Close the free side of a worm reducer's housing and carry one end of its hollow output shaft, for 5,000 reducers a year. Measured outward from the wheel's middle, the housing has a 78 mm bore and, at 23 mm, a flat face 98 mm across with four M5 threads on an 87 mm circle at 45°; a 55 x 13 mm ball bearing starts at 10.5 mm with a 0.5 mm shim behind it, then comes a 30 x 40 x 7 mm shaft seal, a 75 x 1.5 mm O-ring seals the housing bore, and a torque arm needs a 50 mm register and four M6 threads on 65 mm, at 0 and 90°. The 71 mm wheel reaches 7.5 mm from its middle, oil splashes inside and water jets outside, and the cover takes 1.3 kN radially and 270 N axially from the bearing, and 27 Nm from the arm.

The cover has to hold a bearing true to the housing bore, keep oil in and take a torque arm. Die-cast A380 gives the ribs, bosses and inner trough in one shot, and 5,000 a year carries the die. Bearing seat and spigot are then turned in one chucking.

- **Spigot:** 77.95 mm, so 0.05 mm play. Its 75.7 mm groove leaves the 1.5 mm O-ring 1.15 mm of room, a squeeze of 0.35 mm.
- **Bearing seat:** it ends at 24 mm, which is 10.5 + 13 + 0.5.
- **Trough:** it parts the bearing's ring from the spigot and keeps both walls near 3.5 mm, where a solid mass would cast porous.
- **Arm:** the nose stands 2 mm past the bosses as the register. Each M6 screw takes 27 / (4 x 0.0325) = 208 N.
- **Blind holes:** they are drilled 12 mm down from 34 mm, past the trough's floor at 23.5 mm. Pads inside the trough close them, or oil would leak out.

CAD program (build123d, mm):

```python
"""Side cover."""

from functools import cache
from math import cos, radians, sin, tan
from build123d import *

DIE_STOCK = 0.5
DIE_DRAFT = 2
SPIGOT_PLAY = 0.05
LEAD_IN = 0.5
PITCH = {4: 0.7, 5: 0.8, 6: 1, 14: 1, 20: 1.5}
CLEAR = {4: 4.5, 5: 5.5, 8: 9}
BREAK = 0.4  # chamfer on cut edges that a hand meets
OUT_BEARING = (30, 55, 13)
OUT_SEAL = (30, 40, 7)
DRUM_R, SIDE, CHAMBER_D = 49, 23, 78
COVER_CIRCLE = 87
RIM_Z, STEP_Z, BOSS_Z, NOSE_Z, STEP_R = 27, 30, 34, 36, 35
NOSE_D, BOSS_CIRCLE, BOSS_D, BOSS_TAP, RIB = 50, 65, 12, (6, 9, 12), 2.5  # face for a torque arm
BEARING_Z, BEARING_BOSS_R, RELIEF_R, SPIGOT_Z, SPIGOT_IN_R = 10.5, 31, 24, 17, 35.5
SHIM = (45, 55, 0.5)  # DIN 988, behind each outer ring
SEAT_Z = BEARING_Z + OUT_BEARING[2] + SHIM[2]
GROOVE_D = 75.7
GROOVE_Z = 19
GROOVE_WIDE = 2


def polar(r, angle):
    return r * cos(radians(angle)), r * sin(radians(angle))


def four(circle, start=45):
    return [polar(circle / 2, start + 90 * k) for k in range(4)]


def lean(length, draft=DIE_DRAFT):
    return length * tan(radians(draft))


def outline(points):
    """A face through points (u, v), or (u, v, radius) for a rounded corner."""
    with BuildSketch() as sketch:
        with BuildLine():
            Polyline([p[:2] for p in points], close=True)
        make_face()
        for u, v, radius in (p for p in points if len(p) == 3):
            fillet(sketch.vertices().sort_by_distance((u, v, 0))[0], radius)
    return sketch.sketch


def turned(points):
    """An outline (r, z) revolved about z."""
    section = outline(points)
    with BuildPart() as body:
        with BuildSketch(Plane.XZ):
            add(section)
        revolve(axis=Axis.Z)
    return body.part


def round_bar(points):
    """All that lies between a contour (r, z) and the axis."""
    return turned([(0, points[0][1]), *points, (0, points[-1][1])])


def ring(bore, outside, high, z=0):
    return turned([(bore / 2, z), (outside / 2, z), (outside / 2, z + high), (bore / 2, z + high)])


def blind(d, deep):
    """A drilled hole below z = 0, with its point."""
    return turned([(0, 0), (d / 2, 0), (d / 2, -deep), (0, -deep - lean(d / 2, 20))])


def tapped(d, thread, deep):
    return blind(d - PITCH[d], deep) + ring(0, d, -thread)


def cored(d, deep, draft=3):
    """The tapered lead that a die pin leaves for a tapped hole."""
    r = (d - PITCH[d]) / 2 - 0.3
    return turned([(0, 0), (r, 0), (r - lean(deep, draft), -deep), (0, -deep)])


def countersink(d):
    """Breaks the edge of a hole whose mouth is at z = 0."""
    return round_bar([(d / 2, -BREAK), (d / 2 + BREAK, 0)])


def cut(tool, places, plane=Plane.XY):
    add([plane * Pos(*place) * tool for place in places], mode=Mode.SUBTRACT)


COVER_INSIDE = [(OUT_SEAL[1] / 2 - 1, SEAT_Z - DIE_STOCK), (OUT_BEARING[1] / 2 - 1, SEAT_Z - DIE_STOCK, 0.6), (OUT_BEARING[1] / 2 - 0.4, BEARING_Z),
                (BEARING_BOSS_R, BEARING_Z, 0.8), (BEARING_BOSS_R + 0.5, SIDE + 0.5, 1.2), (SPIGOT_IN_R - 0.4, SIDE + 0.5, 1.2), (SPIGOT_IN_R, SPIGOT_Z),
                (CHAMBER_D / 2 + 0.4, SPIGOT_Z), (CHAMBER_D / 2 + 0.6, SIDE - DIE_STOCK, 0.6), (DRUM_R, SIDE - DIE_STOCK)]
SPIGOT_R = (CHAMBER_D - SPIGOT_PLAY) / 2
COVER_SPIGOT = [(SPIGOT_R - LEAD_IN, SPIGOT_Z), (SPIGOT_R, SPIGOT_Z + LEAD_IN), (SPIGOT_R, SIDE), (DRUM_R - BREAK, SIDE), (DRUM_R + BREAK, SIDE + 2 * BREAK)]
COVER_BORE = [(OUT_BEARING[1] / 2 + LEAD_IN, BEARING_Z), (OUT_BEARING[1] / 2, BEARING_Z + LEAD_IN), (OUT_BEARING[1] / 2, SEAT_Z), (RELIEF_R, SEAT_Z),
              (RELIEF_R - 0.5, SEAT_Z + 0.5), (OUT_SEAL[1] / 2, SEAT_Z + 0.5), (OUT_SEAL[1] / 2, NOSE_Z + 1)]


def machine_cover(screws):
    """Spigot, O-ring groove, bearing and seal seats and screw holes."""
    add(turned([*COVER_SPIGOT, (DRUM_R + 1, SPIGOT_Z)]), mode=Mode.SUBTRACT)
    add(round_bar(COVER_BORE), mode=Mode.SUBTRACT)
    add(ring(GROOVE_D, CHAMBER_D, GROOVE_WIDE, GROOVE_Z), mode=Mode.SUBTRACT)
    cut(ring(0, CLEAR[5], STEP_Z), screws)


@cache
def side_cover_casting():
    top, nose = NOSE_Z + DIE_STOCK, NOSE_D / 2 + DIE_STOCK
    rib = outline([(STEP_R, RIM_Z - 1), (DRUM_R - 2, RIM_Z - 1), (DRUM_R - 2, RIM_Z + 0.5), (STEP_R, STEP_Z)])
    with BuildPart() as cover:
        add(turned([*COVER_INSIDE, (DRUM_R - 0.2, RIM_Z, 0.8), (STEP_R + 0.5, RIM_Z, 1), (STEP_R - 0.5, STEP_Z, 2), (nose + 0.3, STEP_Z, 1), (nose, top),
                    (OUT_SEAL[1] / 2 - 0.4, top)]))
        with BuildSketch(Plane.XY.offset(RIM_Z - 1)), PolarLocations(BOSS_CIRCLE / 2, 4):
            Circle(BOSS_D / 2)
            Rectangle(9, 7, align=(Align.MAX, Align.CENTER))
        extrude(amount=BOSS_Z + DIE_STOCK - RIM_Z + 1, taper=DIE_DRAFT)
        with BuildSketch(Plane.XY.offset(SEAT_Z)), PolarLocations(BOSS_CIRCLE / 2, 4):  # the bosses' holes stay blind
            Circle(4.5)
        extrude(amount=SPIGOT_Z + 1.5 - SEAT_Z, taper=DIE_DRAFT)
        extrude([Rot(0, 0, angle) * (Plane.XZ * rib).face() for angle in range(0, 360, 90)], RIB / 2, both=True)
        cut(cored(*BOSS_TAP[:2]), four(BOSS_CIRCLE, 0), Plane.XY.offset(BOSS_Z + DIE_STOCK))
    return cover.part


COVER_NOSE = [(NOSE_D / 2 - BREAK, NOSE_Z), (NOSE_D / 2, NOSE_Z - BREAK), (NOSE_D / 2, BOSS_Z)]
BOSS_TOP_R, BOSS_ARC = BOSS_D / 2 - lean(BOSS_Z - RIM_Z + 1), 270  # the free part of a boss's edge

casting, seal = side_cover_casting(), OUT_SEAL[1] / 2
bevel = outline([(BOSS_TOP_R - 2 * BREAK, BREAK), (BOSS_TOP_R + BREAK, -2 * BREAK), (BOSS_TOP_R + BREAK, BREAK)])
with BuildPart() as boss_edge:
    revolve(Rot(0, 0, -BOSS_ARC / 2) * (Plane.XZ * bevel).face(), Axis.Z, BOSS_ARC)
with BuildPart() as cover:
    add(casting)
    machine_cover(four(COVER_CIRCLE))
    add(turned([(seal, NOSE_Z + 1), (seal, NOSE_Z - LEAD_IN), (seal + LEAD_IN, NOSE_Z), *COVER_NOSE, (DRUM_R, BOSS_Z), (DRUM_R, NOSE_Z + 1)]), mode=Mode.SUBTRACT)
    cut(tapped(*BOSS_TAP) + countersink(BOSS_TAP[0]), four(BOSS_CIRCLE, 0), Plane.XY.offset(BOSS_Z))
    with Locations((0, 0, BOSS_Z)), PolarLocations(BOSS_CIRCLE / 2, 4):
        add(boss_edge.part, mode=Mode.SUBTRACT)

result = cover.part
```
